This is the face to which a robot's moving link bolts, and it also holds the front ends of three planet pins. With zero at the link's face and depths rearward, the link brings six M4 screws on a 30 mm circle at 30, 90, 150° and so on, and a 15 mm pilot. The hardened 5 mm pins sit at 0, 120 and 240° on 28 mm and stand out 3 mm as the link's dowels; their far ends are pressed into a carrier, so the two hole patterns must agree. A 40 × 50 × 6 bearing lies from 3.5 to 9.5 mm, where the carrier's three posts begin, with M4 threads at 60, 180 and 300° on 29 mm. Peak torque is 55.9 N m, side load 900 N. Grease must not escape through the part. 1,500 a year.

Each pin brings 55.9 / (3 × 0.014) = 1.33 kN at peak. Over the full 9.5 mm of thickness that presses on its hole with 28 MPa, easy for 7075. The disc is turned with a 40.004 mm journal, a light press in the bearing. The pin holes are 4.98 mm for a 0.02 mm press. They are drilled, trued with an end mill and reamed in the same holding as the other holes, to a 0.015 mm position zone, because a mismatch with the carrier would bend the pins. The pilot bore stops at 6.5 mm and leaves a 3 mm floor; the M4 threads, 6 mm deep, are blind too, so neither lets grease out. Three counterbores, 7.5 wide and 4.5 deep, sink the heads of the screws into the posts below the link's face.

CAD program (build123d, mm):

```python
"""Output flange."""

from math import cos, radians, sin, tan
from typing import NamedTuple
from build123d import *

EDGE = 0.3  # lead-in and edge chamfer
PRESS = 0.02  # interference of the h6 planet pins in their holes
BEARING_GRIP = 0.004  # k5 journals: inside the thin bearings' radial clearance
PITCH = {2: 0.4, 2.5: 0.45, 3: 0.5, 4: 0.7}  # ISO metric coarse
CLEARANCE = {2: 2.2, 2.5: 2.7, 4: 4.3}  # ISO 273 fine
MOUTH = 0.2  # countersink at tapped and reamed holes
DRILL_POINT = 118


class Bearing(NamedTuple):
    bore: float
    outside: float
    width: float


OUTPUT_BEARING = Bearing(40, 50, 6)  # 6708-2RS; C3, as the aluminium flange grows in it when warm
OUTPUT_NEEDLES = Bearing(5, 8, 10)  # K5x8x10
PLANETS = 3
FLANGE_D, FLANGE_L = OUTPUT_BEARING.bore, 9.5
PILOT_D, PILOT_DEPTH = 15, 6.5
OUTPUT_PIN_R = 14
FLANGE_TAP, FLANGE_TAP_R, FLANGE_TAP_DEPTH, FLANGE_TAPS = 4, 15, 6, 6
FLANGE_SCREW = 4
FLANGE_SCREW_R = 14.5
FLANGE_CBORE_D, FLANGE_CBORE_DEPTH = 7.5, 4.5
POST_ANGLE = 180 / PLANETS
FLANGE_TAP_ANGLE = 180 / FLANGE_TAPS


def polar(r, angle):
    return r * cos(radians(angle)), r * sin(radians(angle))


def spaced(count, first=0):
    return [first + k * 360 / count for k in range(count)]


def half_section(outside, inside):
    """The (radius, z) points round a turned shape, with its chamfers cut."""
    corners = outside + inside[::-1]
    points = []
    for k, (d, z, *chamfer_size) in enumerate(corners):
        here = Vector(d / 2, z)
        for d2, z2, *_ in (corners[k - 1], corners[(k + 1) % len(corners)]) if chamfer_size else ():
            points.append(tuple(here + (Vector(d2 / 2, z2) - here).normalized() * chamfer_size[0])[:2])
        if not chamfer_size:
            points.append((d / 2, z))
    return points


def section(outside, inside):
    with BuildSketch(Plane.XZ) as sketch:
        with BuildLine():
            Polyline(*half_section(outside, inside), close=True)
        make_face()
    return sketch.sketch


def tap_drill(thread, depth):
    """Diameter and full-size depth of the hole under a blind thread."""
    return thread - PITCH[thread], depth + 2 * PITCH[thread]


def drill_tip(d):
    return d / 2 / tan(radians(DRILL_POINT / 2))


def bored(d, depth, core=None):
    """The room of a countersunk hole from z = 0 toward +z; core is the drilled hole that goes on under it."""
    corners = [(d + 2 * MOUTH, 0), (d, MOUTH), (d, depth)]
    end = depth
    if core:
        corners += [(core[0], depth), core]
        end = core[1] + drill_tip(core[0])
    with BuildPart() as hole:
        revolve(section(corners, [(0, 0), (0, end)]), axis=Axis.Z)
    return hole.part


def tapped(thread, depth):
    return bored(thread, depth, tap_drill(thread, depth))


def holes_at(radius, angles, z=0, from_rear=False):
    return Locations(*[Location((*polar(radius, a), z), (180 * from_rear, 0, 0)) for a in angles])


PLANET_ANGLES, POST_ANGLES = spaced(PLANETS), spaced(PLANETS, POST_ANGLE)
OUTPUT_PIN_HOLE = OUTPUT_NEEDLES.bore - PRESS
FLANGE = (
    [(FLANGE_D + BEARING_GRIP, 0, 0.4), (FLANGE_D + BEARING_GRIP, FLANGE_L, EDGE)],
    [(PILOT_D, 0, EDGE), (PILOT_D, PILOT_DEPTH), (0, PILOT_DEPTH), (0, FLANGE_L)],
)

with BuildPart() as flange:
    revolve(section(*FLANGE), axis=Axis.Z)
    with holes_at(OUTPUT_PIN_R, PLANET_ANGLES):
        add(bored(OUTPUT_PIN_HOLE, FLANGE_L), mode=Mode.SUBTRACT)
    with holes_at(OUTPUT_PIN_R, PLANET_ANGLES, FLANGE_L, from_rear=True):
        add(bored(OUTPUT_PIN_HOLE, 2 * MOUTH), mode=Mode.SUBTRACT)
    with holes_at(FLANGE_SCREW_R, POST_ANGLES):
        add(bored(FLANGE_CBORE_D, FLANGE_CBORE_DEPTH, (CLEARANCE[FLANGE_SCREW], FLANGE_L)), mode=Mode.SUBTRACT)
    with holes_at(FLANGE_TAP_R, spaced(FLANGE_TAPS, FLANGE_TAP_ANGLE)):
        add(tapped(FLANGE_TAP, FLANGE_TAP_DEPTH), mode=Mode.SUBTRACT)

result = flange.part
```
